This part joins a lifting top's steel tubes to what lifts and guides it. The datum is a lift screw's axis, with x outboard and y across; heights are from the part's underside.

- Above: two lengthwise tubes, 30 mm wide, inner faces at y ±90.
- Below: two lifting plates, each 50 × 12 mm on top, at y ±50, with M6 threads at x ±15.
- Below: two guide posts at x 100, y ±65. Each has a flange with four M5 threads on a 42 mm circle, and a 30 mm boss that rises 25 mm.
- On the datum: a gear 54 mm across, whose screw head reaches 5 mm up.

Posts and lifting plates can be 0.5 mm out of place, and must end up square. The lifting plates push up with 3 kN together at worst. 400 a year, indoors.

Everything below meets one plane, so I use one S235 plate, laser cut and welded under both tubes. Its underside is faced and its holes are drilled after welding, which removes the distortion that would tilt the posts.

The plate is 9 mm thick. Each side takes 1.5 kN, 40 mm from the tube. Counting only a strip as wide as the lifting plate, 60,000/(50 × 9²/6) = 89 MPa.

It measures 162 × 230 mm. The edges stop 5 mm short of the tubes' outer faces, which leaves a ledge for the weld.

An open notch 64 mm wide makes room for the screw head, and clears the gear by 5 mm each side. It runs on to x 65.

The holes are wide on purpose: 31 mm for the bosses, 6 mm for M5 and 8 mm for M6. Posts and lifting plates settle where they run freely, and are then tightened from above.

The part in FreeCAD (millimetres):

```python
"""Carrier pad. The origin is the middle of its underside, 50 mm outboard of the lift screw's axis; x points outboard and z up."""

import math
import FreeCAD as App
import Part
from FreeCAD import Vector

TUBE = 30
MODULE = 2
GEAR_TEETH = 25
IDLER_TEETH = 50
IDLER_X = MODULE * (GEAR_TEETH + IDLER_TEETH) / 2
SCREW_X = 2 * IDLER_X
GUIDE_X = 250
GUIDE_Y = 65
POST_PCD = 42
POST_BOSS_HOLE, POST_SCREW_HOLE, CARRIER_SCREW_HOLE = 31, 6, 8  # posts and lifting plates find their places in these before they are tightened
SIDE_PLATE_Y, SIDE_PLATE_HOLES = 50, 30
CARRIER_Y = 105
CARRIER_PAD, CARRIER_PAD_X, GEAR_NOTCH = (162, 2 * CARRIER_Y + TUBE - 10, 9), 200, (96, 64)


def polar(r, angle, centre=(0, 0)):
    return centre[0] + r * math.cos(math.radians(angle)), centre[1] + r * math.sin(math.radians(angle))


def circle_of(pcd, count=4, start=45, centre=(0, 0)):
    return [polar(pcd / 2, start + 360 * k / count, centre) for k in range(count)]


def corners(a, b, centre=(0, 0)):
    return [(centre[0] + i * a / 2, centre[1] + j * b / 2) for i in (-1, 1) for j in (-1, 1)]


def pair_y(span, centre=(0, 0)):
    return [(centre[0], centre[1] + s * span / 2) for s in (-1, 1)]


def rounded_plate(a, b, height, radius, centre=(0, 0)):
    box = Part.makeBox(a, b, height, Vector(centre[0] - a / 2, centre[1] - b / 2, 0))
    return box.makeFillet(radius, [e for e in box.Edges if e.BoundBox.ZLength > height / 2])


PAD_GUIDES = pair_y(2 * GUIDE_Y, (GUIDE_X - CARRIER_PAD_X, 0))
PAD_HOLES = [(corners(SIDE_PLATE_HOLES, 2 * SIDE_PLATE_Y, (SCREW_X - CARRIER_PAD_X, 0)), CARRIER_SCREW_HOLE), ([p for c in PAD_GUIDES for p in circle_of(POST_PCD, centre=c)], POST_SCREW_HOLE)]

pad = rounded_plate(*CARRIER_PAD, 8)
cuts = [rounded_plate(2 * GEAR_NOTCH[0], GEAR_NOTCH[1], CARRIER_PAD[2], 15, (-CARRIER_PAD[0] / 2, 0))]
for points, d in (*PAD_HOLES, (PAD_GUIDES, POST_BOSS_HOLE)):
    for x, y in points:
        cuts.append(Part.makeCylinder(d / 2, CARRIER_PAD[2] + 2, Vector(x, y, -1)))

result = pad.cut(cuts)
Part.show(result)
```
